The dredging head of an underwater crawler, built 60 times a year, has a 200 mm auger that carries sludge to its middle, and needs a shell behind and under it, welded between end plates 524 mm apart. From the auger's axis, x forward and z up, the shell's top edge meets an upright plate at (-31, 156), and an 8 mm scraper bar is screwed under its front, with its edge at (141, -178) and five M8 screws 110 apart, 40 behind that edge; the bar may be pushed back with 3,000 N. A 60 mm drive tube comes in from above, leaning back 24°, a 220 mm wide channel to the pump starts at the shell's floor under the auger, and from x = -122 back the pump's deck and the arms that carry the head are welded to the shell. Inside the shell a 3 mm liner is welded in, 4 mm off the flights, from the back to just behind the channel's mouth.

Sludge should slide round to the pump's channel without corners, so the shell is one curved sheet of 4 mm S355, laser-cut flat with all its openings and then rolled. The port's piece stays in by a few tabs until then, or the sheet would kink beside it.

Two outside radii are enough. The upper, 92 mm, turns the sheet over behind the auger. The lower, 182 mm, has its centre ahead of the axis, so the sheet lies 15 mm off the flights at the back and about 48 mm under the axis, where sludge gathers. The auger's underside runs backward, so this gap would close on stones; the liner covers it as far as the port. A short flat joins the two arcs tangentially, and another runs out to the scraper bar.

The port to the channel is 220 mm wide and 73 mm long round the arc. A 68 mm notch in the top clears the drive tube by 4 mm a side.

With the bar on the floor, its push is about 22° off the line of the sheet, so most of it runs along the sheet. Beside the port, where least metal is left, it gives 3,000 / ((524 − 220) × 4) = 2.5 MPa. Bending counts for far more: 3,000 × sin 22° = 1,120 N acts across the sheet, on the 94 mm strip ahead of the port. If the bar catches a stone in the middle, the strip alone would see 1,120 × 524 / 4 / (94 × 4² / 6) = 585 MPa, but the 8 mm bar is over three times as stiff and leaves it less than a quarter, at most 146 MPa. S355 yields at 355 MPa, so the sheet holds, but only with the bar screwed on. Five 9 mm holes take its screws from inside, so that a worn bar can be changed.

The part in build123d (millimetres):

```python
"""Hood."""

import math
from build123d import *

CLEAR = {3: 3.4, 4: 4.5, 5: 5.5, 6: 6.6, 8: 9, 10: 11, 12: 13.5}  # clearance holes
WALL = 4
PLATE = 8  # load-bearing plate
HEAD_W = 540
HOOD_W = HEAD_W - 2 * PLATE
HOOD_UPPER, HOOD_LOWER, HOOD_LIP, HOOD_END = (-30, 62, 92), (60, 20, 182), (128, -168.5), (-31, 156)
PORT_W, PORT_ANGLES, NOTCH_W, NOTCH_ANGLE = 220, (239, 262), 68, 136  # suction port in the hood's floor, and way for the torque tube
LIP_LEAD = 14
LIP_BOLT = 40
LIP_BOLTS = (-220, -110, 0, 110, 220)


def polar(radius, angle, centre=(0, 0)):
    return centre[0] + radius * math.cos(math.radians(angle)), centre[1] + radius * math.sin(math.radians(angle))


def wrap(circles):
    """The face inside a line drawn anticlockwise round circles (x, y, r); r < 0 is a hollow, no r a sharp corner."""
    circles = [(Vector(c[0], c[1]), c[2] if len(c) > 2 else 0) for c in circles]
    lines, edges = [], []
    for (a, ra), (b, rb) in zip(circles, circles[1:] + circles[:1]):
        way = (b - a).normalized().rotate(Axis.Z, math.degrees(math.asin((ra - rb) / (b - a).length)))
        out = Vector(way.Y, -way.X)
        lines.append((a + out * ra, b + out * rb, way))
    for (start, end, way), (onward, _, _) in zip(lines, lines[1:] + lines[:1]):
        edges.append(Edge.make_line(start, end))
        if (onward - end).length > 1e-6:
            edges.append(Edge.make_tangent_arc(end, way, onward))
    return Face(Wire(edges))


def outline(corners):
    """The face of an anticlockwise polygon whose corners (x, y, r) are rounded."""
    circles, points = [], [Vector(c[0], c[1]) for c in corners]
    for corner, before, here, after in zip(corners, points[-1:] + points, points, points[1:] + points[:1]):
        a, b, r = (before - here).normalized(), (after - here).normalized(), corner[2] if len(corner) > 2 else 0
        centre = here + (a + b) * (r / abs(a.cross(b).Z)) if r else here
        circles.append((centre.X, centre.Y, math.copysign(r, b.cross(a).Z)))
    return wrap(circles)


def upright(y0):
    """The plane for a side view (x, z) at y0; it faces -y."""
    return Plane((0, y0, 0), x_dir=(1, 0, 0), z_dir=(0, -1, 0))


def on_line(a, b, distance):
    """A place on the head's side view, on the way from a to b; x is along the line, z to its left."""
    way = Vector(b[0] - a[0], 0, b[1] - a[1]).normalized()
    return Location(Plane(Vector(a[0], 0, a[1]) + way * distance, x_dir=way, z_dir=(-way.Z, 0, way.X)))


def lip_place():
    """The cutting edge, under the hood's front edge and ahead of it; x points back along the sheet."""
    reach = math.dist(HOOD_LIP, HOOD_LOWER[:2])
    angle = math.atan2(HOOD_LIP[1] - HOOD_LOWER[1], HOOD_LIP[0] - HOOD_LOWER[0]) - math.acos(HOOD_LOWER[2] / reach)
    return on_line(polar(HOOD_LOWER[2], math.degrees(angle), HOOD_LOWER), HOOD_LIP, math.sqrt(reach**2 - HOOD_LOWER[2] ** 2)) * Pos(LIP_LEAD, 0, -PLATE) * Rot(0, 0, 180)


def lip_bolts():
    return [lip_place() * Pos(LIP_BOLT, y, PLATE + WALL) for y in LIP_BOLTS]


(ux, uz, ur), (lx, lz, lr) = HOOD_UPPER, HOOD_LOWER
lip = (lip_place() * Pos(LIP_LEAD, 0, PLATE + WALL)).position
rise = math.atan2(HOOD_END[1] - uz, HOOD_END[0] - ux) + math.acos(ur / math.dist(HOOD_END, (ux, uz)))
inside = [(lip.X, lip.Z), polar(-WALL, math.degrees(rise), HOOD_END), (ux, uz, ur - WALL), (lx, lz, lr - WALL)]
with BuildPart() as hood:
    extrude(upright(0) * wrap([HOOD_END, HOOD_UPPER, HOOD_LOWER, HOOD_LIP, inside[0], *[(x, z, -r) for x, z, r in inside[:1:-1]], inside[1]]), HOOD_W / 2, both=True)
    port = [(lx, lz), *[polar(2 * lr, angle, HOOD_LOWER) for angle in PORT_ANGLES]]
    extrude(upright(0) * outline(port), PORT_W / 2, both=True, mode=Mode.SUBTRACT)
    notch = [(ux, uz), polar(2 * ur, 80, HOOD_UPPER), polar(2 * ur, NOTCH_ANGLE, HOOD_UPPER)]
    extrude(upright(0) * outline(notch), NOTCH_W / 2, both=True, mode=Mode.SUBTRACT)
    with Locations(*lip_bolts()):
        Hole(CLEAR[8] / 2, WALL + 1)

result = hood.part
```
